Each arm of a quadcopter ends in a mount that joins the motor to the arm's tube. Datum: motor axis, at the motor's seating face; inboard is toward the hinge.

- Motor: 31 mm foot, four M3 threads, 3.5 mm deep, on a 19 mm circle. Its screws must stay tight when warm.
- Tube: carbon, 12 mm square, centre line 8 mm below the seat, ending 25 mm inboard. Seat and tube must be parallel.
- Three 2.3 mm leads leave the motor outboard and must turn back inside to the tube.
- A separate lid closes the mount from below at 10.8 mm under the seat and presses the tube upward. Its 2.2 mm tapping screws stand 42.5 mm inboard at ±8.6, 18.5 inboard at ±9.4 and 14.5 outboard at ±8.4.

Load: 50 N upward at the motor, when someone lifts the aircraft by it, and 0.5 N m of motor torque. It flies, so grams count. We need 800 a year, in small batches.

Printed PA12 gives the hollow inside and the lead way without a mould, which small batches would not repay.

The deck under the motor is 4 mm thick. At the start of the motor bay, 15 mm from the axis, 50 N makes 750 N mm; the 26 mm wide deck alone would see 11 MPa. Four 4.95 mm holes take knurled steel sleeves, so the motor's screws tighten on steel and not on nylon that creeps.

The tube lies in a 25 mm long channel. The channel's flat roof is parallel to the motor's seat, and the lid presses the tube against it, so the print sets the angle and not the glue. The glue has 0.2 mm at each side and a shallow flute in the roof.

An 8 mm slot at the outer end lets the three leads, 7.1 mm side by side, drop in and run back under the motor. Ribs widen the narrow neck round the two inboard screws. The pilots are 1.75 mm, for screws that cut their own thread.

CAD program (build123d, mm):

```python
"""Motor mount. x runs outboard from the arm's hinge, z up from the tube's centre line; the brief's datum lies at x = 136, z = 8."""

import functools
import math
from build123d import *

ARM_LENGTH = 136
TAPPING_PILOT = 1.75
SLEEVE_SEAT = 4.95
SLEEVE_L = 4
MOUNT_FLUTE = (6, 0.2)  # width and depth of the hollow that holds the glue
TUBE = 12
TUBE_CORNER = 1.2
TUBE_TO = 111
MOUNT_PLAN = [(86, 7.3, 0), (89, 8, 4), (103, 8, 25), (117, 13, 3), (153, 13, 7), (159, 5, 6)]
MOUNT_TOP, MOUNT_SEAM, MOUNT_LOW, MOUNT_WALL, MOUNT_DECK = 8, -2.8, -8.3, 1.8, SLEEVE_L
MOUNT_SOCKET = 12.4
MOUNT_SCREWS = [(93.5, 8.6), (117.5, 9.4), (150.5, 8.4)]
MOUNT_RIB, RIB_CHAMFER = [(88, 7, 0), (91.8, 11.6, 2), (95.8, 11.6, 2), (97.8, 8, 0)], 3.5  # round the screws that clamp the tube
LEAD_NOTCH = 8
LEAD_ARCH = 150.5
MOTOR_PCD = 19
UP, DOWN = (Align.CENTER, Align.CENTER, Align.MIN), (Align.CENTER, Align.CENTER, Align.MAX)


def level(z):
    return Plane.XY.offset(z)


def square(x, y=None):
    return [(i * x, j * (y or x)) for i in (1, -1) for j in (1, -1)]


def on_circle(diameter):
    """Four holes at 45 degrees."""
    return square(diameter / 2 / math.sqrt(2))


def both(half):
    """A whole outline from its half on the +x side."""
    return [*half, *[(-c[0], *c[1:]) for c in reversed(half)]]


def both_y(half):
    return [*half, *[(c[0], -c[1], *c[2:]) for c in reversed(half)]]


def outline(corners, plane=Plane.XY):
    """A face through corners (x, y) or (x, y, radius)."""
    with BuildSketch() as sketch:
        Polygon(*[c[:2] for c in corners], align=None)
        for x, y, radius in [c for c in corners if len(c) > 2 and c[2]]:
            fillet(sketch.vertices().sort_by_distance((x, y, 0))[0], radius)
    face = sketch.sketch.face()
    return plane * (face if face.normal_at().Z > 0 else -face)


def bore(diameter, depth):
    """A flat-bottomed hole down from each current location."""
    Cylinder(diameter / 2, depth, align=DOWN, mode=Mode.SUBTRACT)


def mount_screws():
    return [(x, s * y) for x, y in MOUNT_SCREWS for s in (1, -1)]


@functools.cache
def mount_body():
    """Mount and lid as one: the skin, less the seat of the tube and the room for the leads."""
    start, end = MOUNT_PLAN[0][0], MOUNT_PLAN[-1][0]
    half = MOUNT_PLAN[3][1] - MOUNT_WALL
    with BuildPart() as ribs:
        extrude(outline(both_y(MOUNT_RIB), level(MOUNT_LOW)), amount=MOUNT_TOP - MOUNT_LOW)
        inner, outer = MOUNT_PLAN[1][1], MOUNT_RIB[1][1]
        extrude(outline(both([(outer, MOUNT_LOW), (outer, MOUNT_TOP - RIB_CHAMFER), (inner, MOUNT_TOP)]), Plane.YZ.offset(start)), amount=TUBE_TO - start, mode=Mode.INTERSECT)
    with BuildPart() as body:
        extrude(outline(both_y(MOUNT_PLAN), level(MOUNT_LOW)), amount=MOUNT_TOP - MOUNT_LOW)
        add(ribs.part)
        extrude(outline([(start, MOUNT_LOW), (end, MOUNT_LOW), (end, 3), (end - 8, MOUNT_TOP, 6), (start + 3, MOUNT_TOP), (start, MOUNT_TOP - 1)], Plane.XZ), amount=15, both=True, mode=Mode.INTERSECT)
        # roof and floor bear on the tube, parallel to the motor's seat; the glue lies at its sides and in the roof's flute
        with BuildSketch(Plane.YZ.offset(start)):
            RectangleRounded(MOUNT_SOCKET, TUBE, TUBE_CORNER / 2)
            with Locations((0, TUBE / 2)):
                Rectangle(MOUNT_FLUTE[0], 2 * MOUNT_FLUTE[1])
        extrude(amount=TUBE_TO - start, mode=Mode.SUBTRACT)
        # the room under the motor
        room = [(TUBE_TO - 1, 4.5), (121, 4.5, 1), (121, half, 1), (147, half, 1), (147, LEAD_NOTCH / 2, 1), (end - MOUNT_WALL, LEAD_NOTCH / 2)]
        extrude(outline(both_y(room), level(MOUNT_LOW + 1.5)), amount=MOUNT_TOP - MOUNT_DECK - MOUNT_LOW - 1.5, mode=Mode.SUBTRACT)
        with Locations((LEAD_ARCH + 10, 0, MOUNT_SEAM)):
            Box(20, LEAD_NOTCH, 15, align=UP, mode=Mode.SUBTRACT)
    return body.part


with BuildPart() as mount:
    add(mount_body())
    split(bisect_by=level(MOUNT_SEAM), keep=Keep.TOP)
    with Locations(*[Location((x, y, MOUNT_SEAM), (180, 0, 0)) for x, y in mount_screws()]):
        bore(TAPPING_PILOT, 7.4)
    with Locations((ARM_LENGTH, 0, MOUNT_TOP)):
        bore(9, MOUNT_DECK)
        with Locations(*on_circle(MOTOR_PCD)):
            bore(SLEEVE_SEAT, MOUNT_DECK)

result = mount.part
```
